A prosthetic thumb needs a tough, slightly yielding core between its rigid motor carrier and its soft skin. Ten a year.

Datum: the thumb's knuckle axis, with y toward the tip and z toward the pad.
- The carrier is 13 mm wide, from z −15.8 to −2.7, and ends at y 37. It enters from the knuckle end. On each side it has a barb 0.6 mm high between y 16 and 20.
- The motor in it is 10 mm wide, reaches up to z −2.1 and ends at y 45.
- The motor's two 1 mm leads turn round the carrier's end, run back along its underside and leave on the thumb's back near y 14.
- The finished thumb is 19 to 23 mm wide over the motor, has its back at about z −19.5, and ends at y 74. Its back has a dimple 1.1 mm deep near y 45 and a crease 0.5 mm deep across it at y 37.5. The skin needs at least 1.4 mm.
- Two sensor boards, 7.5 mm square, face the pad at y 54.5 and 65.

The pad is pushed toward the back with 5.9 N at y 68. The thumb also gets knocked.

The core must snap over a rigid carrier and survive knocks, which calls for a firm elastomer. It is cast in polyurethane in a printed mould; ten a year would not pay for a steel one.

From y 8 to 48 it is a trough round the carrier, 1.4 mm inside the thumb's outline, with side walls of about 3 mm. Along the carrier's two lower edges, though, a square corner would leave only about 1 mm, and at y 37 only 0.4 mm, which is too thin to cast soundly and to survive knocks. The trough therefore has a chamfer of 1.2 mm along these edges, which leaves 1 mm at y 37. The carrier's designer is asked for the same chamfer from y 0 to 37, as a square carrier would not fit. At the motor's end square corners would leave 0.7 mm; a chamfer of 0.6 mm leaves about 1 mm there, and clears the motor's encoder board by 0.1 mm. Recesses in the walls take the barbs. A push on the pad would tip an open trough off its carrier, so from y 10 to 38 the trough closes in a roof 1.4 mm thick. The roof bears on carrier and motor and carries that push. Rounded to 2.5 mm, its long edges would leave only 1.0 mm of skin at y 38, which is 0.4 mm too little. They are therefore rounded to 3.5 mm, which leaves 1.4 mm; the roof still has 1.0 mm at the carrier's corners.

Beyond the motor a solid core 8 mm wide runs on to y 69.5. At y 50 it is 9.6 mm deep, so 5.9 N at 18 mm makes 106 / 123 = 0.9 MPa. Its pad side has two flat seats for the sensor boards.

A groove in the trough's floor leads the motor's wires to a slot 3.6 mm wide in the back.

Over a plain trough floor the dimple would leave only 0.2 mm of skin and the crease 0.9 mm, where 1.4 mm is needed. The floor is therefore sunk under both, to 1.4 mm beneath their surface, and keeps 1.0 mm behind the motor. Under the wires' groove the crease would leave only 0.3 mm of floor. There the floor is open, 2.6 mm wide from y 35 to 41, and the skin closes it, at least 1.7 mm thick.

CAD program (build123d, mm):

```python
"""Thumb bone."""

import functools
import math
from build123d import *

MOTOR_W = 12
MOTOR_T = 10
GEARBOX_L = 9
CAN_L = 15
MOTOR_L = 32
CENTRES = 8.06
MOTOR_FACE = 13
SEAT_PLAY = 0.15
SEAT_HALF = 6.5
SEAT_TOP = -2.7
SEAT_END, SEAT_FLOOR = -MOTOR_FACE - GEARBOX_L - CAN_L, -CENTRES - MOTOR_W / 2 - SEAT_PLAY
CARRIER_BACK = -15.8
CARRIER_CHAMFER, MOTOR_CHAMFER = 1.2, 0.6  # along the pocket's lower edges; the carrier needs the same 1.2
BARB, BARB_Y, BARB_Z = 0.6, (16, 16.4, 20), (-13.5, -7.5)  # the soft bone snaps over one on each side of the carrier
THUMB = [(1, -18.8, 2, 22), (12, -19.5, 2, 23), (25, -19.5, 1.5, 22.4), (38, -19, 1.5, 21), (48, -16.5, 2.8, 18.5),
         (56, -12, 5.5, 16), (62, -9, 7, 16), (68, -6, 6, 15), (72, -3.7, 3.5, 12), (74, -1.8, 0.6, 7)]
LEAD_NOTCH_W = 3.6
LEAD_NOTCH_END = 14
FLOOR_GAP = (35, 41)  # under the leads the floor would be too thin here, so the skin closes it
DIMPLE, DIMPLE_R = (45, -22.6), 6  # in the skin's back
CREASE, CREASE_R = (37.5, -20), 1.5  # across the skin's back
THUMB_SKIN, TROUGH, TROUGH_TOP, THUMB_CORE_W = 1.4, (8, 48), -6, 8
ROOF_Y, ROOF_T, ROOF_R = (10, 38), 1.4, 3.5  # the bone closes over the carrier, and bears on it in a pinch
THUMB_CORE = [(46, -14.6), (56, -9.6), (68, -3.6), (69.5, -1.6), (69.5, 1.4), (60.5, 1.4), (59, 0), (50, -3), (46, -3)]


def turned(point, angle):
    c, s = math.cos(math.radians(angle)), math.sin(math.radians(angle))
    return point[0] * c - point[1] * s, point[0] * s + point[1] * c


def eased(rows, count):
    """Rows at even steps, on curves that pass through the given ones and never overshoot them."""
    steps = [math.dist(a, b) for a, b in zip(rows, rows[1:])]
    rates = [[(v - u) / h for u, v in zip(a, b)] for a, b, h in zip(rows, rows[1:], steps)]
    slopes = [rates[0], *([2 * p * q / (p + q) if p * q > 0 else 0 for p, q in zip(a, b)] for a, b in zip(rates, rates[1:])), rates[-1]]
    out = []
    for i in range(count):
        s, k = i * sum(steps) / (count - 1), 0
        while k < len(steps) - 1 and s > steps[k]:
            s, k = s - steps[k], k + 1
        t, h = s / steps[k], steps[k]
        out.append([(1 + 2 * t) * (1 - t) ** 2 * a + t * (1 - t) ** 2 * h * p + t * t * (3 - 2 * t) * b + t * t * (t - 1) * h * q
                    for a, b, p, q in zip(rows[k], rows[k + 1], slopes[k], slopes[k + 1])])
    return out


def oval(upper, lower, count):
    """Points round a unit oval; a fullness of 2 gives a circle, 6 nearly a square."""
    points = []
    for k in range(count):
        c, s = turned((1, 0), 360 * (k - 0.5) / count)
        n = upper if s > 0 else lower
        r = (abs(c) ** n + abs(s) ** n) ** (-1 / n)
        points.append((r * c, r * s))
    return points


def lofted(outlines):
    wires = []
    for outline in outlines:
        p, half = [Vector(q) for q in outline], len(outline) // 2
        out, back = (p[1] - p[-1]) / 2, (p[half + 1] - p[half - 1]) / 2
        halves = (p[:half + 1], [out, back]), (p[half:] + p[:1], [back, out])
        wires.append(Wire([Edge.make_spline(q, ways, parameters=list(range(half + 1)), scale=False) for q, ways in halves]))
    return Solid.make_loft(wires)


def digit_body(rows, inset=0.0, fullness=2.8):
    """A finger or thumb as one solid along y, that far under its surface; a row may end in a fullness of its own."""
    return lofted([[(a * (width / 2 - inset), y, (back + palm) / 2 + b * ((palm - back) / 2 - inset)) for a, b in oval(*(own or 2 * [fullness]), 16)]
                   for y, back, palm, width, *own in eased(rows, 2 * len(rows))])


def block(x, y, z):
    """A box between two values on each axis."""
    (x0, x1), (y0, y1), (z0, z1) = sorted(x), sorted(y), sorted(z)
    return Solid.make_box(x1 - x0, y1 - y0, z1 - z0, Plane((x0, y0, z0)))


def both(half):
    return -half, half


def carrier_barbs():
    rear, crest, front = BARB_Y
    side = [(SEAT_HALF + out, y) for out, y in ((-0.5, rear), (0, rear), (BARB, crest), (BARB, crest + 0.8), (0, front), (-0.5, front))]
    with BuildPart() as barbs:
        with BuildSketch(Plane.XY.offset(BARB_Z[0])):
            Polygon(*side, align=None)
        extrude(amount=BARB_Z[1] - BARB_Z[0])
        mirror(about=Plane.YZ)
    return barbs.part


MOTOR_ROOF = -CENTRES + MOTOR_W / 2 + SEAT_PLAY


@functools.cache
def thumb_pocket():
    """The dummy that keeps room for carrier, motor and leads while the skin is cast."""
    end = MOTOR_FACE + MOTOR_L + 0.5
    with BuildPart() as dummy:
        add(block(both(MOTOR_T / 2 + SEAT_PLAY), (-10, end), (SEAT_FLOOR, MOTOR_ROOF)))
        chamfer(dummy.edges().filter_by(Axis.Y).group_by(Axis.Z)[0], MOTOR_CHAMFER)
        add(block(both(SEAT_HALF), (-10, -SEAT_END), (CARRIER_BACK, SEAT_TOP)))
        chamfer(dummy.edges().filter_by(Axis.Y).group_by(Axis.Z)[0], CARRIER_CHAMFER)
        add(carrier_barbs())
        for groove_end, floor in ((1 - SEAT_END, CARRIER_BACK - 1), (4 - SEAT_END, CARRIER_BACK + 0.2)):
            add(block(both(LEAD_NOTCH_W / 2 - 0.5), (-10, groove_end), (floor, SEAT_FLOOR)))
        with BuildSketch(Plane.XY.offset(CARRIER_BACK)):  # the motor's leads come out on the back
            SlotOverall(2 * LEAD_NOTCH_END, LEAD_NOTCH_W, rotation=90)
        extrude(amount=-6)
    return dummy.part


@functools.cache
def make_thumb_bone():
    with BuildPart() as bone:
        add(digit_body(THUMB[:6], THUMB_SKIN))
        add(block(both(15), TROUGH, (-25, TROUGH_TOP)), mode=Mode.INTERSECT)
        with BuildSketch(Plane.XZ.offset(-ROOF_Y[0])) as roof:
            with Locations((0, MOTOR_ROOF + ROOF_T)):
                Rectangle(2 * (SEAT_HALF + ROOF_T), MOTOR_ROOF + ROOF_T - TROUGH_TOP + 1, align=(Align.CENTER, Align.MAX))
            fillet(roof.vertices().group_by(Axis.Y)[-1], ROOF_R)
        extrude(amount=ROOF_Y[0] - ROOF_Y[1])
        with BuildSketch(Plane.YZ):
            Polygon(*THUMB_CORE, align=None)
        extrude(amount=THUMB_CORE_W / 2, both=True)
        with Locations((0, *DIMPLE)):  # the back is sunk under the skin's dimple and crease
            Sphere(DIMPLE_R + THUMB_SKIN, rotation=(0, 90, 0), mode=Mode.SUBTRACT)
        with Locations((0, *CREASE)):
            Cylinder(CREASE_R + THUMB_SKIN, 30, rotation=(0, 90, 0), mode=Mode.SUBTRACT)
        add(thumb_pocket(), mode=Mode.SUBTRACT)
        add(block(both(LEAD_NOTCH_W / 2 - 0.5), FLOOR_GAP, (-25, SEAT_FLOOR)), mode=Mode.SUBTRACT)
    return bone.part


result = make_thumb_bone()
```
